In the upper die of a coin cell press, a body must carry the hardened sealing cup under its holder, in line with it, and take 19.6 kN upward. From the holder's shoulder, which is 43 mm across, a register of 37.96 mm goes down 2 mm and an M36 x 1.5 shank ends at 12 mm; the cup's flange, 41 mm across, must seat 37 mm below the shoulder, with a shank of 30.04 mm standing 9.5 mm up from it. Between them an ejector with a flange 21.5 mm across and 3 mm thick rests on the cup and must rise 3 mm, against a spring 18 mm across that pushes it onto the cup with 86 to 126 N; columns leave a radius of 46 mm, electrolyte and ethanol wet the outside, and the yearly need is 300.

This is a thick tube, 45 mm across and 37 mm long, that works in compression. Its thinnest section is round the register: 19,600 N / 456 mm² = 43 MPa. The contact with the holder's shoulder sees 70 MPa on 282 mm². Turned 420 stainless carries both and stands the electrolyte.

At the top, a 38 mm register bore centres the body, with an M36 x 1.5 thread below it. The register is 2.3 mm deep for a 2 mm collar, so the body seats on its end face.

At the bottom, a 30 mm bore takes the cup with 0.04 mm interference. That holds it against the ejector's spring, which always pushes it out, while pressing only seats it harder. The bore is 10 mm deep for a 9.5 mm shank, so the force goes through the cup's flange.

Between the two, a 22 mm bore clears the ejector's flange by 0.25 mm a side. The lower outside edge has a 1 mm chamfer.

CAD program (build123d, mm):

```python
"""Upper die body. The origin is on its lower end face, where the cup's flange seats, and z points up; the holder's shoulder is at z = 37.
HOLDER_Z and UPPER_Z are the heights of these two faces above the bench."""

from math import radians, tan
from build123d import *

UP = (0, 0, 1)
DOWN = (0, 0, -1)
EDGE = 0.5  # chamfer
FINE_EDGE = 0.3
DRILL_POINT = 118
FINE_PITCH = 1.5
DIE_D = 45
SPIGOT_RECESS = 2.3
HOLDER_Z = 251
UPPER_Z = 214
NOSE_EDGE = 1
HOLDER_M = 36
HOLDER_THREAD_DEPTH = 14.5
HOLDER_BORED = 17.5
REGISTER_D = 38
CUP_SHANK_D = 30
CUP_SHANK_L = 9.5
EJECTOR_ROOM_D = 22


def point_length(d, angle=DRILL_POINT):
    """How far a drill's point runs ahead of the diameter d."""
    return d / 2 / tan(radians(angle / 2))


def half_section(*corners):
    """The sketch of a turned shape, from corners (diameter, z)."""
    with BuildSketch(Plane.XZ) as sketch:
        Polygon(*[(d / 2, z) for d, z in corners], align=None)
    return sketch.sketch


def band(inner_d, outer_d, start, length):
    """The half section of a ring or groove."""
    return half_section((inner_d, start), (outer_d, start), (outer_d, start + length), (inner_d, start + length))


def drill(at, way, *steps, flat=False):
    """Cuts a stepped hole; each step is (diameter, depth). It ends in a drill's point unless it is flat."""
    corners, z = [(0, 0)], 0
    for d, depth in steps:
        corners += [(d, z), (d, depth)]
        z = depth
    point = 0 if flat else point_length(steps[-1][0])
    section = half_section(*corners, (0, z + point))
    revolve(Plane(at, z_dir=way).location * section, Axis(at, way), mode=Mode.SUBTRACT)


def rims(builder, *circles):
    """The round edges at each (diameter, z)."""
    return [
        edge
        for edge in builder.edges().filter_by(GeomType.CIRCLE)
        if any(abs(2 * edge.radius - d) < 1e-3 and abs(edge.arc_center.Z - z) < 1e-3 for d, z in circles)
    ]


height = HOLDER_Z - UPPER_Z
with BuildPart() as body:
    revolve(band(EJECTOR_ROOM_D, DIE_D, 0, height), Axis.Z)
    drill((0, 0, height), DOWN, (REGISTER_D, SPIGOT_RECESS), (HOLDER_M, HOLDER_THREAD_DEPTH), (HOLDER_M - FINE_PITCH, HOLDER_BORED), flat=True)
    drill((0, 0, 0), UP, (CUP_SHANK_D, CUP_SHANK_L + EDGE), flat=True)
    chamfer(rims(body, (DIE_D, 0)), NOSE_EDGE)
    chamfer(rims(body, (DIE_D, height), (CUP_SHANK_D, 0)), EDGE)
    chamfer(rims(body, (REGISTER_D, height), (HOLDER_M, height - SPIGOT_RECESS)), FINE_EDGE)

result = body.part
```
